Here is what the propeller has to work with. The motor gives 1.9 N m at 2,800 rpm, with 3.2 N m for short bursts, ahead and astern. Ahead is clockwise, seen from downstream. It turns in a duct with a 107.5 mm bore and a 116.8 mm outlet, and the pair should give 147 N at standstill.

Measure from the hub's upstream face. The duct's bore is cylindrical from 9 to 29 mm. The shaft is 7.96 mm in diameter up to 32 mm, and its M8 thread starts at 34 mm, where a 21.5 mm nut closes the hub. A 3 mm pin, 16 mm long, crosses the shaft at 2.2 mm. A 19 mm washer supports the upstream face.

The duct may shift sideways by 0.2 mm under a knock. Salt water with silt; 400 a year, and no budget for moulds or dies.

At 147 N the water leaves the outlet at 3.66 m/s, so it passes the blades, round the 21.5 mm hub, at 3.66 × 116.8²/(107.5² − 21.5²) = 4.5 m/s. The pitch is 123 mm at mid-span, which at 2,800 rpm advances 5.7 m/s and leaves over 20% slip to make thrust. It falls to about 100 mm at the tip, which advances 4.7 m/s and leaves only about 4%. Whether that gives the full 147 N needs a tank test.

There are three broad blades, cut square at 106 mm, for a 0.75 mm tip gap. Seen along the axis they don't overlap, so a turned 6061-T6 blank can be milled from both sides without special tooling. Hard anodising protects it.

Blades thin from about 3.4 mm at the hub to 1.5 mm near the tip. A third of the thrust, 26 mm out, bends the root to about 60 MPa. A 4 mm root radius suits a ball mill.

An open slot, 3.1 mm wide and 4 mm deep, drops over the pin and drives both ways. The bore is cut to 8.03 mm, to leave room for the coating.

The part in build123d (millimetres):

```python
"""Propeller."""

import math
from build123d import *

EDGE = 0.3
PROP_D, BLADES = 106, 3
HUB_D = 21.5
HUB_L = 34
BLADE_AT = 18
BLADE_RAKE = 2
BLADE_ROWS = [(6, 3.4, 11.2, 3.6), (14, 7.8, 11, 3.3), (23, 12.2, 10.5, 2.9), (33, 15.7, 9.3, 2.5),
              (43, 17.7, 7.5, 2), (49, 18.1, 6.3, 1.7), (54, 18, 5.2, 1.5)]
BLADE_EDGE_R = 0.4
BLADE_ROOT_R = 4  # the radius of a ball mill that reaches the root
PIN_SLOT_W, PIN_SLOT_L, PIN_SLOT_DEPTH = 3.1, 18, 4
PROP_BORE = 8.03
UP = (Align.CENTER, Align.CENTER, Align.MIN)


def section(*corners):
    """Half section of a turned piece, from its corners: (diameter, z) or (diameter, z, chamfer)."""
    with BuildSketch(Plane.XZ) as sketch:
        Polygon(*[(c[0] / 2, c[1]) for c in corners], align=None)
        for d, z, size in (c for c in corners if len(c) == 3):
            chamfer(sketch.vertices().sort_by_distance((d / 2, z, 0))[0], size)
    return sketch.sketch


def blade_section(distance, half_width, half_height, thickness):
    """A flat pressure face, a round back and rounded edges, set at the pitch angle."""
    reach, rise = math.hypot(half_width, half_height) - BLADE_EDGE_R, thickness - 2 * BLADE_EDGE_R
    slope = 2 * math.atan2(rise, reach)
    x, y = reach + BLADE_EDGE_R * math.sin(slope), -BLADE_EDGE_R * math.cos(slope)
    middle = (distance, 0, BLADE_AT + distance * math.tan(math.radians(BLADE_RAKE)))
    with BuildSketch(Plane(middle, x_dir=(0, half_width, half_height), z_dir=(1, 0, 0))) as foil:
        with BuildLine():
            Line((-reach, BLADE_EDGE_R), (reach, BLADE_EDGE_R))
            ThreePointArc((reach, BLADE_EDGE_R), (reach + BLADE_EDGE_R, 0), (x, y))
            ThreePointArc((x, y), (0, BLADE_EDGE_R - thickness), (-x, y))
            ThreePointArc((-x, y), (-reach - BLADE_EDGE_R, 0), (-reach, BLADE_EDGE_R))
        make_face()
    return foil.sketch


with BuildPart() as blade:
    loft([blade_section(*row) for row in BLADE_ROWS])
    Cylinder(PROP_D / 2, HUB_L, align=UP, mode=Mode.INTERSECT)
with BuildPart() as propeller:
    Cylinder(HUB_D / 2, HUB_L, rotation=(0, 0, 180 / BLADES), align=UP)
    with PolarLocations(0, BLADES):
        add(blade.part)
    roots = [e for e in propeller.edges().filter_by(GeomType.BSPLINE) if abs(math.hypot((e @ 0.5).X, (e @ 0.5).Y) - HUB_D / 2) < 0.01]
    fillet(roots, BLADE_ROOT_R)
    revolve(section((0, 0), (PROP_BORE + 2 * EDGE, 0), (PROP_BORE, EDGE), (PROP_BORE, HUB_L - EDGE), (PROP_BORE + 2 * EDGE, HUB_L), (0, HUB_L)),
            Axis.Z, mode=Mode.SUBTRACT)
    with BuildSketch():
        SlotOverall(PIN_SLOT_L, PIN_SLOT_W)
    extrude(amount=PIN_SLOT_DEPTH, mode=Mode.SUBTRACT)

result = propeller.part
```
